- The sliding body of a trumpet's first valve. It carries three air passages and moves 16 mm down and back in an oiled bore of 17 mm.
- Datum: the piston's axis and lower end, valve up. Bearings count from the bell's direction, which is +x, anticlockwise seen from above.
- It holds three copper liners, 12 mm outside, each with an elbow at (x, y, z) and two straight legs to the piston's face:
  - (-1.1, -1.4, 17.2): to 0° at 23.5 mm and 120° at 11.7 mm
  - (-1.1, -0.8, 32.3): to 120° at 27.8 mm and 240° at 31.5 mm
  - (-1.4, 1.2, 48.7): to 0° at 40.6 mm and 252° at 56.0 mm
- A 15.95 mm plate closes the lower end. Above, a barrel enters with a 15.95 mm plug 2.8 mm long, and its 1 mm collar lies on the rim.
- A fixed guide stands at 69 mm, the casing's floor at -17 mm.
- Must seal by its oil film and resist saliva. 20,000 a year.

Three 12 mm liners must cross inside a 17 mm bore, so the body is a thin tube: 16.96 mm outside, 16 mm inside. The 0.04 mm left on diameter holds the oil film.

Stainless 304 resists saliva and takes silver braze. The 0.48 mm wall keeps the tube to about 13 g before porting, which lets the return spring be light.

The tube is 67 mm long. With the barrel's collar on top it ends 1 mm below the guide, and when pressed it stops 1 mm above the floor.

Six 12.05 mm holes are milled along the liners' legs, not square to the wall, so each leg fits its hole with 0.05 mm for braze. The legs lean up to 40° from square, where a drill would skid and tear the thin wall. They leave about 2 mm of wall between the two ports at 0°.

The outside is ground after brazing, which removes the heat's distortion. The lowest 0.7 mm tapers to 16.56 mm, to find the bore when a pupil puts the valve back.

The part in CadQuery (millimetres):

```python
"""First piston. Heights count from the underside of the valve's bottom cap, 19 mm below the piston's lower end."""

from math import cos, radians, sin, sqrt
import cadquery as cq

TUBE_D = 12.7
NOSE_D, NOSE_L = 0.4, 0.7  # taper of the piston's lower end, on diameter and in length, to find the bore
SOLDER_GAP = 0.05
LEG_Y = 13.5
BEND_R = TUBE_D
KNUCKLE_TURN, FIRST_TURN = 60, 72  # the upper leg of the first slide leans to the right
KNUCKLE_REACH = (LEG_Y - BEND_R * (1 - cos(radians(KNUCKLE_TURN)))) / sin(radians(KNUCKLE_TURN))  # from the casing's axis to the bend
FIRST_Y = KNUCKLE_REACH * sin(radians(FIRST_TURN)) + BEND_R * (1 - cos(radians(FIRST_TURN)))
STROKE = 16
LINK_Z, TAIL_Z = 43, 30.5
FIRST_Z = (34.5 + sqrt((2 * BEND_R) ** 2 - (FIRST_Y - LEG_Y) ** 2), 34.5)  # upper and lower leg of the slide
PORTS = [  # the upper and lower port of the windway, then the upper and lower port of the slide
    (0, LINK_Z), (180 - KNUCKLE_TURN, TAIL_Z), (180 + FIRST_TURN, FIRST_Z[0]), (180 + KNUCKLE_TURN, FIRST_Z[1])]
PISTON_D, PISTON_BORE, PISTON_FOOT, PISTON_TOP = 16.96, 16, 19, 86
LINER_D = 12
LINER_LEG = 20
LINERS = {  # passage, elbow, and how far each leg aims above its port
    "First lower liner": (0, (-1.1, -1.4, 36.2), (-0.5, 0.2)),
    "First middle liner": (1, (-1.1, -0.8, 51.3), (0.3, 0)),
    "First upper liner": (2, (-1.4, 1.2, 67.7), (0.6, -0.7))}


def port_at(bearing, z, radius):
    return cq.Vector(radius * cos(radians(bearing)), radius * sin(radians(bearing)), z)


def passages():
    """The two ports of each passage of the piston: the open windway, and a stroke higher the ways into and out of the slide."""
    upper, lower, slide_upper, slide_lower = PORTS
    pairs = [(0, upper, lower), (STROKE, lower, slide_lower), (STROKE, upper, slide_upper)]
    return [[(bearing, z + lift) for bearing, z in ends] for lift, *ends in pairs]


def piston_ports():
    """Elbow and direction of each liner's leg."""
    return [(cq.Vector(*elbow), (port_at(bearing, z + aim, PISTON_D / 2) - cq.Vector(*elbow)).normalized())
            for passage, elbow, aims in LINERS.values()
            for (bearing, z), aim in zip(passages()[passage], aims)]


piston = (
    cq.Workplane("XZ")
    .polyline([
        (PISTON_BORE / 2, PISTON_FOOT),
        ((PISTON_D - NOSE_D) / 2, PISTON_FOOT),
        (PISTON_D / 2, PISTON_FOOT + NOSE_L),
        (PISTON_D / 2, PISTON_TOP),
        (PISTON_BORE / 2, PISTON_TOP),
    ])
    .close()
    .revolve(360, (0, 0, 0), (0, 1, 0))
)

for elbow, leg in piston_ports():
    port = cq.Workplane(cq.Plane(origin=elbow, normal=leg)).circle((LINER_D + SOLDER_GAP) / 2).extrude(LINER_LEG)
    piston = piston.cut(port)

result = piston
```
